An exhaust duct is quietened by a strip of foam that clogs in time. This part carries the strip in and out of the duct.
- Duct: inside 57 x 17 mm with 1.5 mm corners.
- At one end three outlet tubes, 16 mm across and 19.5 mm apart, reach into the duct. Their last 3 mm taper to 15.2 mm. From their tips to the duct's open end is 429.2 mm.
- At the open end a sponge gasket with a 54 x 14 mm window closes off the duct's rim. Once it is fitted, the part must not wander.
- Foam strip: 320 x 51 x 4 mm, self-adhesive, put on outside the duct.
- At least 650 mm² must stay open for the exhaust.
- 300 a year.

A foam strip cannot be pushed down a narrow tube or stuck there, so it needs a stiff, thin carrier that is open on one side.

I fold a channel from 0.5 mm 5052-H32 sheet, 55 mm wide and 16 mm high. It has 2 mm of play across the duct and 1 mm in height. The outside corners, 1.5 mm in radius, match the duct's. The sides give 0.5 mm sheet its stiffness along the length.

At 429.2 mm long it fills the space between the outlet tubes and the gasket. The tubes span 54.2 mm at their tips and 55 mm behind the taper, more than its 54 mm inside width, so it cannot slide over them. The gasket's window is smaller than the channel and stops the other end. No fastener is needed.

Channel and strip take about 247 mm² of the duct's 967, which leaves 720 mm² open.

The blank is laser cut and bent twice on a brake.

CAD program (build123d, mm):

```python
"""Liner tray. A channel, open toward +Z, so that the liner is laid in before both go into the duct."""

from build123d import *

BLOCK_L = 138
DIFFUSER_L = 66
DIFFUSER_X = 111
TAIL_X = DIFFUSER_X + DIFFUSER_L
DUCT_L = 464
DUCT_GASKET_SQUEEZED = 4.2
TRAY_W, TRAY_H, TRAY_T, TRAY_R = 55, 16, 0.5, 1  # the liner's tray, which pulls out of the duct
DUCT_FROM = BLOCK_L + DUCT_GASKET_SQUEEZED
DUCT_TO = DUCT_FROM + DUCT_L
TRAY_L = DUCT_TO - TAIL_X


def rounded(corners):
    """A sketch through corners (u, v, radius), anticlockwise."""
    with BuildSketch() as shape:
        Polygon(*[c[:2] for c in corners], align=None)
        for radius in sorted({c[2] for c in corners} - {0}):
            spots = [Vector(u, v) for u, v, r in corners if r == radius]
            fillet([v for v in shape.vertices() if any((Vector(v) - s).length < 1e-6 for s in spots)], radius)
    return shape.sketch


def mirrored(half):
    return half + [(-u, v, r) for u, v, r in reversed(half)]


inner = TRAY_W / 2 - TRAY_T
outside = mirrored([(TRAY_W / 2, 0, TRAY_R + TRAY_T), (TRAY_W / 2, TRAY_H, 0), (inner, TRAY_H, 0), (inner, TRAY_T, TRAY_R)])
with BuildPart() as tray:
    extrude(Plane.YZ * rounded(outside), amount=TRAY_L, dir=(1, 0, 0))

result = tray.part
```
